A 1.45 kg controller hangs from its back plate, on four 1/4 inch or M6 cap screws with 12 mm washers, 25.4 mm apart across and 142.5 mm up. The screws must be reachable with the box closed; its body is 130 mm high. The plate joins two side walls, 82 mm apart inside and 124.5 mm high, that run back flush with its rear face. Measured from the middle, it carries M4 studs for a 600 g transformer at (-7.5, ±35.7), and for earth leads and a fuse block at (6, ±52.25) and (24, ±52.25). Stiffening bars 75 × 20 × 4 mm lie inside, centred at y = ±52.25. A hand pushing sideways at the front puts 22 N·m on the plate about its vertical axis. The height available is 175 mm, and 150 are needed a year.

To reach the screws with the box closed, the plate runs past the body as a 12.5 mm tab at each end, 155 mm overall. The 7.1 mm holes clear either screw.

It is folded from 1.5 mm aluminium 5052; the bars carry most of the bending. Side flanges 18 mm deep leave 15 mm of flat for spot welds to the walls. They are 118 mm long, and with their 2 mm bend reliefs they end 61 mm from the middle, so the walls, which reach 62.25, cover the reliefs. The tabs are 81.5 mm wide and pass between the walls with 0.25 mm a side.

The outline is laser cut. The six 4.0 mm stud holes are drilled in a jig, because clinch studs need a hole true to size. Their heads sit flush, so the plate lies flat on the frame.

The part in build123d (millimetres):

```python
"""Rear plate."""

from build123d import *

WIDTH = 89
HEIGHT = 130
SHEET, BEND_R, CORNER_R = 1.5, 1.5, 1.5
COVER_GAP = 0.5
WALL_H = 124.5
PLATE_FLANGE, RELIEF = 18, 2  # spot-welded laps and their bend reliefs
REAR_LAP_H = 118
TAB_W, TAB_H = 81.5, 12.5
DOUBLER_W = 20
BOLT_HOLE, BOLT_PITCH = 7.1, 25.4  # for 1/4 inch or M6 socket cap screws, washers to 12 across; a ball-end key passes the connectors that stand out under the box
WALL_X = WIDTH / 2 - SHEET - COVER_GAP
INSIDE_X = WALL_X - SHEET
TRANSFORMER = (-7.5, 0)
FOOT_SPAN = 71.4
FOOT_STUDS = [(TRANSFORMER[0], TRANSFORMER[1] + side * FOOT_SPAN / 2) for side in (-1, 1)]
DOUBLER_Y, INNER_STUD_X, OUTER_STUD_X = (WALL_H - DOUBLER_W) / 2, 6, 24
FUSE_BLOCK, EARTH_STUD = (INNER_STUD_X, DOUBLER_Y), (OUTER_STUD_X, -DOUBLER_Y)
BOND_STUDS = [(INNER_STUD_X, -DOUBLER_Y), (OUTER_STUD_X, DOUBLER_Y)]
STUD_D, STUD_HOLES = 4, [*FOOT_STUDS, EARTH_STUD, *BOND_STUDS, FUSE_BLOCK]


def channel(width, length, flange):
    """Sheet on z = 0 with a flange folded up at each side."""
    with BuildPart() as part:
        with BuildSketch(Plane.XZ):
            with Locations((0, flange)):
                RectangleRounded(width, 2 * flange, BEND_R + SHEET)
                RectangleRounded(width - 2 * SHEET, 2 * (flange - SHEET), BEND_R, mode=Mode.SUBTRACT)
        extrude(amount=length / 2, both=True)
        split(bisect_by=Plane.XY.offset(flange), keep=Keep.BOTTOM)
        fillet(part.edges().filter_by(Axis.X).group_by(Axis.Z)[-1], CORNER_R)
    return part.part


with BuildPart() as plate:
    with BuildSketch():
        RectangleRounded(TAB_W, HEIGHT + 2 * TAB_H, CORNER_R)
        Rectangle(TAB_W, REAR_LAP_H, mode=Mode.SUBTRACT)
    extrude(amount=SHEET)
    add(channel(2 * INSIDE_X, REAR_LAP_H, PLATE_FLANGE))
    with BuildSketch():
        with GridLocations(2 * INSIDE_X, REAR_LAP_H + RELIEF, 2, 2):
            SlotCenterToCenter(2 * (BEND_R + SHEET), RELIEF)
        with GridLocations(BOLT_PITCH, HEIGHT + TAB_H, 2, 2):
            Circle(BOLT_HOLE / 2)
        with Locations(*STUD_HOLES):  # flush-head studs
            Circle(STUD_D / 2)
    extrude(amount=SHEET, mode=Mode.SUBTRACT)

result = plate.part
```
